The lift mechanism of a benchtop scanner needs a cover that rides up and down with the head, 40 a year. It lies on the front of the slide's plate, with M5 threads on the centreline 30 and 160 mm above the head's top face, and that face moves from 46.5 mm below to 43.5 mm above the underside of the fixed column. Measured from that same underside, the fixed parts to be hidden are up to 78 mm wide and reach 337 mm up, the lowest of them is a solid plate 45 mm high, and the column's front is 86.5 mm behind the cover's seat. Between the two runs the bridge's front member, past which column and cover travel sideways; its face is 74.5 mm behind the seat; no gap may open at the lower edge for a finger.

Because it travels with the head, the cover has to be long enough at both ends of the stroke. I make it 400 mm: fully down, its top is still at 353.5 mm, above the 337 mm to be hidden. Fully up, its lower edge stands at 43.5 mm, still in front of the 45 mm plate, so no opening appears.

A U folded from 1.5 mm 5052-H32 sheet covers front and sides. At 85 mm outside it is 82 mm inside and passes the 78 mm parts with 2 mm each side. The 73 mm sides stop 15 mm short of the column and 3 mm short of the bridge's front member, so they can't be made deeper.

It is laser cut and folded twice with a 1.5 mm inside radius. Two 5.5 mm holes on the centreline lie far from the bends, so they are cut in the flat. Two screws free the whole cover for greasing.

The part in OpenSCAD (millimetres):

```openscad
// Z cover.

$fn = 96;

SHEET = 1.5;
COVER = [85, 73, 400];
COVER_BOLTS = [[0, 30], [0, 160]];

eps = 0.01;

// Rectangle standing on the x axis, its two lower corners rounded.
module round_bottomed(width, depth, r) {
    hull() {
        for (side = [-1, 1])
            translate([side * (width / 2 - r), r])
                circle(r = r);
        translate([-width / 2, r])
            square([width, depth - r]);
    }
}

// Sheet folded to a U, its back on the x axis.
module folded_section(width, depth, height, sheet = SHEET) {
    linear_extrude(height = height)
        difference() {
            round_bottomed(width, depth, 2 * sheet);
            translate([0, sheet])
                round_bottomed(width - 2 * sheet, depth, sheet);
        }
}

module bolt_holes() {
    for (p = COVER_BOLTS)
        translate([p[0], SHEET + eps, p[1]])
            rotate([90, 0, 0])
                cylinder(d = 5.5, h = SHEET + 2 * eps);
}

module cover() {
    difference() {
        folded_section(COVER[0], COVER[1], COVER[2]);
        bolt_holes();
    }
}

cover();
```
